A toothed pulley for the roll joint of a robot forearm. It is fixed to the end of a reducer's hollow input shaft: 32 mm outside, 21 mm bore, four M3 threads on a 26.5 mm circle in the end face, which is the datum.

A 19.5 mm cable tube runs through the middle. A wall lies 4 mm behind the datum. The pulley must pass a 47 mm hole in it, already mounted on the reducer. The belt is HTD 3M, 6 mm wide, with its middle 5.75 mm ahead of the datum. The motor's pulley has 24 teeth, and a flange on the side away from the wall.

The motor gives 0.48 N m and at most 6,000 rpm. The joint must reach 380°/s and 20 N m through 50:1. Allow 97 % for the belt, 0.36 N m to turn the reducer's input, and 85 % after that.

The tooth count is boxed in from three sides. 380°/s at the joint is 3,167 rpm here, so the motor's limit allows 24 × 6,000 / 3,167 = 45 teeth. With 42 teeth the joint would get only 19.3 N m. With 46 the flange would be 47.2 mm across and stick in the hole. I take 44: 5,806 rpm, 21 N m, and a 45.3 mm flange that passes.

It is turned from 6061 and the HTD grooves are milled, which keeps the rotating mass low. One flange, on the wall side, is enough because the motor's pulley guides the belt's other edge.

A 32.04 mm socket, 3 mm deep, centres the pulley over the shaft. The 6 mm web takes four M3 screws, whose heads sink into a recess below the outer face. Under the tooth roots 2.8 mm of metal remains round that recess. The 21 mm bore clears the cable tube.

The part in CadQuery (millimetres):

```python
"""J4 pulley."""

import math
import cadquery as cq

PLAY = 0.04  # of a pilot in its seat
CLEAR = {3: 3.4}
SHAFT_D, BORE = 32, 21
SHAFT_PCD = 26.5  # four M3 in the input shaft's end

# HTD3 belt, 6 wide
BELT_PITCH, FACE, LINE = 3, 7.5, 0.38
GROOVE_R, GROOVE_T, FLANK, TIP = 0.91, 1.28, 15, 0.26

TEETH, TEETH_Z = 44, 2
RIM = (1, 2)
HUB = (38, -3, 1)
WEB = 6
RIM_H = 2

pitch_r = TEETH * BELT_PITCH / 2 / math.pi
tip_r = pitch_r - LINE


def polar(r, angle):
    return cq.Vector(r * math.cos(math.radians(angle)), r * math.sin(math.radians(angle)))


def groove():
    """Half of an HTD groove on +x: the middle of the root, both ends of the flank, and the middle and end of the tip's rounding."""
    root = cq.Vector(tip_r - GROOVE_T + GROOVE_R, 0)
    along, aside = polar(1, FLANK), polar(1, FLANK + 90)
    foot = root + aside * (GROOVE_R + TIP)
    tip = foot + along * (math.sqrt((tip_r - TIP) ** 2 - foot.dot(aside) ** 2) - foot.dot(along))
    head, crest = tip - aside * TIP, tip + tip.normalized() * TIP
    rounding = tip + (head + crest - tip * 2).normalized() * TIP
    return root - cq.Vector(GROOVE_R, 0), root + aside * GROOVE_R, head, rounding, crest


def toothed(plane):
    """The outline of a pulley's teeth."""
    spots = [(math.hypot(spot.x, spot.y), math.degrees(math.atan2(spot.y, spot.x))) for spot in groove()]
    step = 360 / TEETH

    def half(k, side):
        return [polar(r, step * (k + 0.5) + side * angle).toTuple()[:2] for r, angle in spots]

    outline = plane.moveTo(*half(0, -1)[4])
    for k in range(TEETH):
        left, right = half(k, 1), half(k, -1)
        outline = (
            outline.threePointArc(right[3], right[2])
            .lineTo(*right[1])
            .threePointArc(left[0], left[1])
            .lineTo(*left[2])
            .threePointArc(left[3], left[4])
            .threePointArc(polar(tip_r, step * (k + 1)).toTuple()[:2], half(k + 1, -1)[4])
        )
    return outline.close()


def level(z):
    return cq.Workplane("XY", origin=(0, 0, z))


hub_d, low, hub_top = HUB
high = TEETH_Z + FACE

# hub, rim and teeth
part = level(low).circle(hub_d / 2).extrude(hub_top - low)
part = part.union(level(RIM[0]).circle(tip_r + RIM_H).extrude(RIM[1] - RIM[0]))
part = part.union(toothed(level(TEETH_Z)).extrude(FACE))

# seat on the shaft, recess for the screw heads, and bore
part = part.cut(level(low).circle((SHAFT_D + PLAY) / 2).extrude(-low))
part = part.faces("<Z").edges(cq.selectors.RadiusNthSelector(0)).chamfer(0.4)
part = part.cut(level(WEB).circle(SHAFT_PCD / 2 + 3.3).extrude(high - WEB))
part = part.cut(level(low).circle(BORE / 2).extrude(high - low))

# screws into the shaft
part = part.cut(level(-0.5).polarArray(SHAFT_PCD / 2, 45, 360, 4).circle(CLEAR[3] / 2).extrude(WEB + 1))

result = part
```
